One person wheels a folded 17.5 kg welding table by this pull handle, with up to 150 N, and may also hang the table from it, which makes about 170 N. It slides through two 8.5 mm holes, 120 mm apart, in the table's 1.9 mm rim and in guide sleeves behind them; measured inward from the rim's outer face, the sleeves end at 23.4 mm, and at rest a spring round each side presses on an M8 washer at 58.4 mm, backed by a locknut, the two together 10.8 mm thick. The springs draw the handle in until it rests against the rim, and a pull brings it out 35 mm, where the washers meet the sleeves and a gloved hand must fit behind it; it is used outdoors in damp, and 20,000 are needed a year.

A single rod bent to a U gives the grip and both sliding legs without a joint. The grip is the part that bends: 170 × 120/4 = 5.1 Nm on a 7.94 mm rod, or 104 MPa, which S235 carries. That diameter also slides in the 8.5 mm holes with about 0.6 mm of play and takes an M8 thread at its ends without being turned down.

The bends have a 10 mm radius on the rod's middle line. Drawn in, they enter the holes slightly and rest on the edges, so the handle needs no collar to stop it. The grip then stands 12 mm proud of the rim. Pulled out, it leaves a gap of 39 mm for gloved fingers.

The legs reach 71 mm inward from the rim's face. Washer and locknut end at 69.2 mm, so the thread shows just past the nut. The rod is cut, bent and threaded, then zinc plated, since paint would rub off in the sleeves.

The model, in build123d:

```python
"""Handle."""

from math import sqrt
from build123d import *

INCH = 25.4
HANDLE_D, HANDLE_SPAN, HANDLE_BEND, HANDLE_HOLE = INCH * 5 / 16, 120, 10, 8.5
HANDLE_LEG = 71
HANDLE_EYE = HANDLE_BEND - HANDLE_D / 2
HANDLE_OUT = HANDLE_BEND - sqrt(HANDLE_EYE**2 - (HANDLE_BEND - HANDLE_HOLE / 2) ** 2)  # its bends rest in the holes


def centred(pitch):
    return (-pitch / 2, pitch / 2)


def bent_rod(d, radius, *points):
    with BuildPart() as rod:
        with BuildLine() as path:
            FilletPolyline(*points, radius=radius)
        with BuildSketch(Plane(points[0], z_dir=Vector(points[1]) - Vector(points[0]))):
            Circle(d / 2)
        sweep(path=path.line)
        chamfer(rod.faces().filter_by(GeomType.PLANE).edges(), 0.6)
    return rod.part


HANDLE_PATH = [(x, y, 0) for x, ys in zip(centred(HANDLE_SPAN), ((HANDLE_LEG, -HANDLE_OUT), (-HANDLE_OUT, HANDLE_LEG))) for y in ys]

result = bent_rod(HANDLE_D, HANDLE_BEND, *HANDLE_PATH)
```
